This bush guides and seals the trigger of a steam-sterilised saw. Depths run rearwards from the handle's front face.

- Handle: bores of 13 mm to 6.2 deep, 12 mm to 11 and 11 mm to about 18, then an open chamber whose rear wall is at 45. An M3 set screw comes from one side at 3.4.
- A 2.8 mm rib with a 10.05 mm wide fork supports the bush's rear at 37.8. A circuit board stands 6.8 mm from the axis.
- Trigger: a 6.95 mm stem with its own O-ring, which slides between 0.8 and 9.8. It travels 7 mm, stopped by a 2.5 mm cross pin at 12.5 that runs through a slot in the stem. Its pad must stand upright.
- Spring: 6.6 mm across, 22 mm long at rest from the stem's shoulder at 15.5. It pushes with up to 11.6 N.

Sensors on the board read a magnet in the stem through the bush's wall. Water must stay out at 134 °C steam. 2,000 a year.

A magnet has to be read through the wall, so the bush must not be magnetic: 303 stainless, turned from bar.

The outside steps down with the handle's bores, behind a thin 16 mm flange that stops it at the front face. A 9.5 x 1.5 O-ring sits in the 12 mm step. Its groove is 9.6 mm across, so the cord is squeezed by 20%, and 1.3 mm of wall stays under it.

The bore is 7 mm to a depth of 31, well past the reach of the stem's O-ring. The spring's seat is at 37.5. A 3 mm hole through the end lets air pass as the stem moves.

The stem's O-ring is 7.5 mm across before it goes in, so a sharp edge on the 7 mm bore could cut it and let water past. The mouth therefore opens to 7.7 mm, with a smooth lead-in at 20° to the axis. That is 1 mm long and ends at a depth of 0.1, short of the O-ring's path, which starts at 0.8. The handle's designer is asked for the same lead-in at the step to the 12 mm bore, from 12.7 mm, as the bush's own O-ring is 12.6 mm across. It ends at 7.2, where the bush's groove begins.

The set screw enters a drilled dimple, 3.1 mm wide and 0.8 deep. The hole for the stop pin lies square to it. Both are drilled in one jig, so tightening the screw also sets the trigger's pad upright. The rear is 10 mm across, to sit in the forked rib.

The model, in OpenSCAD:

```openscad
// Trigger bush. The set screw's dimple is drilled square to the stop pin, in one jig, so the pad stands upright.

$fn = 96;
eps = 0.01;

FIT = 0.05;
GLAND = 2.4;
GLAND_W = 2;
BUSH_SEAT = [13, 6.2];
BUSH_GLAND = [12, 11];
BUSH_SCREW_U = 3.4;
STEM_D = 7;
BUSH_FLANGE = [16, 0.9];
STOP_PIN_U = 12.5;
STOP_PIN_D = 2.5;
BUSH_D = 10;
BUSH_L = 39.5;
BUSH_REAM = 31;
SPRING_SEAT = [6.8, 37.5];
VENT_D = 3;
DIMPLE = [3.1, 0.8];
MOUTH = [7.7, 1, 20];  // width, length and angle to the axis

// A cylinder from z = 0 with its far end chamfered.
module turned(d, length, chamfer) {
    rotate_extrude()
        polygon([
            [0, 0],
            [d / 2, 0],
            [d / 2, length - sign(length) * chamfer],
            [d / 2 - chamfer, length],
            [0, length]
        ]);
}

// A length of the bore, from one height to another.
module bored(d, start, end) {
    translate([0, 0, start])
        cylinder(d = d, h = end - start);
}

module groove() {
    translate([0, 0, BUSH_SEAT[1] + 1])
        linear_extrude(GLAND_W)
            difference() {
                circle(BUSH_SEAT[0]);
                circle((BUSH_GLAND[0] - GLAND) / 2);
            }
}

// The dimple ends in a drill's point.
module dimple() {
    dimple_d = DIMPLE[0];
    dimple_depth = DIMPLE[1];
    translate([0, BUSH_SEAT[0] / 2, BUSH_SCREW_U])
        rotate([90, 0, 0])
            rotate_extrude()
                polygon([
                    [0, 0],
                    [dimple_d / 2, 0],
                    [dimple_d / 2, dimple_depth],
                    [0, dimple_depth + 0.3 * dimple_d]
                ]);
}

module stop_pin() {
    translate([0, 0, STOP_PIN_U])
        rotate([0, 90, 0])
            cylinder(d = STOP_PIN_D, h = 2 * BUSH_D, center = true);
}

// A smooth lead-in, so that the bore's edge can't cut the stem's O-ring.
module mouth() {
    mouth_d = MOUTH[0];
    mouth_l = MOUTH[1];
    mouth_angle = MOUTH[2];
    translate([0, 0, -BUSH_FLANGE[1] - eps])
        cylinder(
            r1 = mouth_d / 2 + eps * tan(mouth_angle),
            r2 = mouth_d / 2 - mouth_l * tan(mouth_angle),
            h = mouth_l + eps
        );
}

module bush() {
    difference() {
        union() {
            turned(BUSH_FLANGE[0], -BUSH_FLANGE[1], 0.2);
            turned(BUSH_SEAT[0] - FIT, BUSH_SEAT[1] - 0.2, 0.3);
            turned(BUSH_GLAND[0] - FIT, BUSH_GLAND[1] - 0.5, 0.3);
            turned(BUSH_D, BUSH_L, 0.6);
        }
        bored(STEM_D, -BUSH_FLANGE[1] - eps, BUSH_REAM);
        mouth();
        bored(SPRING_SEAT[0], BUSH_REAM - eps, SPRING_SEAT[1]);
        bored(VENT_D, SPRING_SEAT[1] - eps, BUSH_L + eps);
        groove();
        dimple();
        stop_pin();
    }
}

bush();
```
